On each arm of a multirotor one motor stands on top of a square tube, 14 mm wide. The motor can only be screwed from below, where the tube is in the way. A part between them must join the two.

With the motor's axis as datum and x along the tube:
- motor body 27 mm across, with a flat base
- four M3 threads in the base, 6.5 mm deep, at x = ±8 and at y = ±9.5 mm
- the shaft's end and its 6 mm clip project 2.2 mm below the base and turn
- the tube's top is flat and may be drilled on its centreline
- M3 hardware is standard on this aircraft; its nuts reach 3.2 mm from the screw's axis

Loads are 8 N of upward thrust and 0.16 N m of torque, with vibration. Needed: 600 a year.

Since the motor is screwed from below, the mount goes onto the motor first and is then bolted through the tube outside the motor's body. The bolts need 13.5 + 3.2 = 16.7 mm from the axis, so they sit at 17 mm.

The plate is 2.5 mm thick. That keeps the shaft's end 0.3 mm off the tube, and an 8 mm centre hole clears the clip. The four motor holes are countersunk, because the heads at x = ±8 lie over the tube and must be flush.

The hub is 24 mm across. The countersinks at y = ±9.5 reach 12.9 mm out, past its edge, so 8 mm wide arms run crosswise as well and back them. These carry the same end holes as the other pair. Corners between arms and hub have 3 mm radii. It is milled from 6061-T6 plate, which suits a flat outline with countersinks and needs no tooling.

The part in FreeCAD (millimetres):

```python
"""Cross mount, drawn upside down: the motor's base lies against z = 0, and the countersunk face on top goes onto the tube."""

import math
import FreeCAD as App
import Part
from FreeCAD import Vector

M3_CLEAR = 3.2
CLIP_ROOM_D = 8
MOUNT_T, MOUNT_BOLT, MOUNT_ARM_W, MOUNT_HUB_D, CSK_D = 2.5, 17, 8, 24, 6.72
MOTOR_HOLES = ((8, 0), (-8, 0), (0, 9.5), (0, -9.5))  # the 16 / 19 mm M3 motor pattern


def polar(r, angle):
    return r * math.cos(math.radians(angle)), r * math.sin(math.radians(angle))


def holes(d, points):
    return [Part.makeCylinder(d / 2, MOUNT_T + 2, Vector(x, y, -1)) for x, y in points]


MOUNT_HOLES = [polar(MOUNT_BOLT, a) for a in (0, 90, 180, 270)]

# One arm and the piece of hub that follows it, four times around
hub_r, arm_r = MOUNT_HUB_D / 2, MOUNT_ARM_W / 2
root = math.sqrt(hub_r**2 - arm_r**2)  # where the arm's sides meet the hub
quarter = [
    Part.LineSegment(Vector(root, -arm_r, 0), Vector(MOUNT_BOLT, -arm_r, 0)).toShape(),
    Part.Arc(
        Vector(MOUNT_BOLT, -arm_r, 0), Vector(MOUNT_BOLT + arm_r, 0, 0), Vector(MOUNT_BOLT, arm_r, 0)
    ).toShape(),
    Part.LineSegment(Vector(MOUNT_BOLT, arm_r, 0), Vector(root, arm_r, 0)).toShape(),
    Part.Arc(Vector(root, arm_r, 0), Vector(*polar(hub_r, 45), 0), Vector(arm_r, root, 0)).toShape(),
]
cross = Part.Wire([e.rotated(Vector(0, 0, 0), Vector(0, 0, 1), a) for a in (0, 90, 180, 270) for e in quarter])
mount = Part.Face(cross).extrude(Vector(0, 0, MOUNT_T))

# The upright edges between arms and hub
corners = [
    e
    for e in mount.Edges
    if abs(e.CenterOfMass.z - MOUNT_T / 2) < 0.01
    and abs(math.hypot(e.CenterOfMass.x, e.CenterOfMass.y) - hub_r) < 0.01
]
mount = mount.makeFillet(3, corners)

csk_h = (CSK_D - M3_CLEAR) / 2  # 90 degree countersink
countersinks = [
    Part.makeCone(M3_CLEAR / 2, CSK_D / 2, csk_h, Vector(x, y, MOUNT_T - csk_h)) for x, y in MOTOR_HOLES
]
mount = mount.cut(holes(CLIP_ROOM_D, [(0, 0)]) + holes(M3_CLEAR, MOUNT_HOLES))
mount = mount.cut(holes(M3_CLEAR, MOTOR_HOLES)).cut(countersinks)

result = mount
Part.show(result)
```
